This part closes a solenoid valve on a damper's rod, carries the damper's piston, and forms the bypass that softens the damping. Heights are from the rim of the valve housing, upward.

- Housing: 30 mm outside, threaded M27 x 1 inside, 11 mm deep. The magnet's flux passes from it through this part to the plunger.
- Plunger: 9.8 mm across up to -4.7, then a hollow spool of 6.95 mm with its end at +11 when shut. Current draws it down 1.5 mm; a spring returns it.
- Bypass: about 5 mm² when open, shut without current. Oil comes from round the body and leaves above the piston. Pressure mustn't push the spool along or aside.
- On top: piston, shims and washers with bores of 12 to 12.3 mm, 18.6 mm high together, under an M12 x 1 nut 10.8 mm high.
- Pull 3,700 N; 800 a year.

Four 1.3 mm holes, evenly spaced, give 5.3 mm². They open sideways onto the spool, so pressure has no end face to push on, and opposite holes balance each other. They sit at 10.15 mm. The shut spool covers them with 0.2 mm to spare, and 1.5 mm of lift clears them fully.

The spool runs in a reamed 7 mm bore that narrows to 5.5 mm at +11. That step is its stop, and the narrower bore leads the oil up through the post. Below, a 10 mm bore surrounds the plunger's wide end with only 0.1 mm all round, so the flux crosses easily. For the same reason the part is turned from low-carbon free-cutting steel.

Each hole starts as a 4.2 mm inlet, 8 mm deep, which also takes a pin spanner. The post is 31 mm long, enough for the stack and nut, and its last 14 mm is threaded. The pull gives about 51 MPa there.

The part in OpenSCAD (millimetres):

```openscad
// Valve body. Closes the flux path and carries the piston. Oil bypasses the shims through its metering holes and its post; the inlets also take a pin spanner.

$fn = 96;

EDGE = 0.5; // chamfer on turned edges
PLAY = 0.05; // running and slip fits, off the shaft
RELIEF_W = 2;
RELIEF_CUT = 1.4;
CUP_D = 30;
CUP_THREAD = 27;
CUP_THREAD_L = 9;
HOOK_D = 4.2;
BODY_H = 14;
POST_D = 12;
POST_L = 31;
POST_THREAD_L = 14;
GALLERY_D = 10;
GALLERY_L = 7;
STEP_Z = 11;
METERS = 4;
METER_D = 1.3; // 5.3 mm2 when open: a sixth of critical damping at 0.2 m/s
METER_LAP = 0.2;
INLET_DEPTH = 8;
METER_Z = STEP_Z - METER_LAP - METER_D / 2;
PLUNGER_D = 7;
PLUNGER_BORE = 5.5;

top = BODY_H + POST_L;
eps = 0.01;

// Solid revolved from the (diameter, height) corners of its half section.
module turned(corners) {
    rotate_extrude()
        polygon([for (c = corners) [c[0] / 2, c[1]]]);
}

// What a 118 degree drill takes out below z = 0.
module drilled(d, depth) {
    turned([[0, eps], [d, eps], [d, -depth], [0, -depth - 0.3 * d]]);
}

module body() {
    turned([
        [GALLERY_D, -CUP_THREAD_L],
        [CUP_THREAD - 2 * EDGE, -CUP_THREAD_L],
        [CUP_THREAD, -CUP_THREAD_L + EDGE],
        [CUP_THREAD, -RELIEF_W],
        [CUP_THREAD - RELIEF_CUT, -RELIEF_W],
        [CUP_THREAD - RELIEF_CUT, 0],
        [CUP_D, 0],
        [CUP_D, BODY_H - EDGE],
        [CUP_D - 2 * EDGE, BODY_H],
        [POST_D - PLAY, BODY_H],
        [POST_D - PLAY, top - POST_THREAD_L],
        [POST_D, top - POST_THREAD_L],
        [POST_D, top - EDGE],
        [POST_D - 2 * EDGE, top],
        [PLUNGER_BORE, top],
        [PLUNGER_BORE, STEP_Z],
        [PLUNGER_D, STEP_Z],
        [PLUNGER_D, GALLERY_L - CUP_THREAD_L],
        [GALLERY_D, GALLERY_L - CUP_THREAD_L]
    ]);
}

// inlet and metering hole, drilled inward from the rim
module inlet() {
    translate([CUP_D / 2, 0, METER_Z])
        rotate([0, 90, 0]) {
            drilled(HOOK_D, INLET_DEPTH);
            translate([0, 0, -CUP_D / 2])
                cylinder(d = METER_D, h = CUP_D / 2);
        }
}

difference() {
    body();
    for (i = [0 : METERS - 1])
        rotate([0, 0, i * 360 / METERS])
            inlet();
}
```
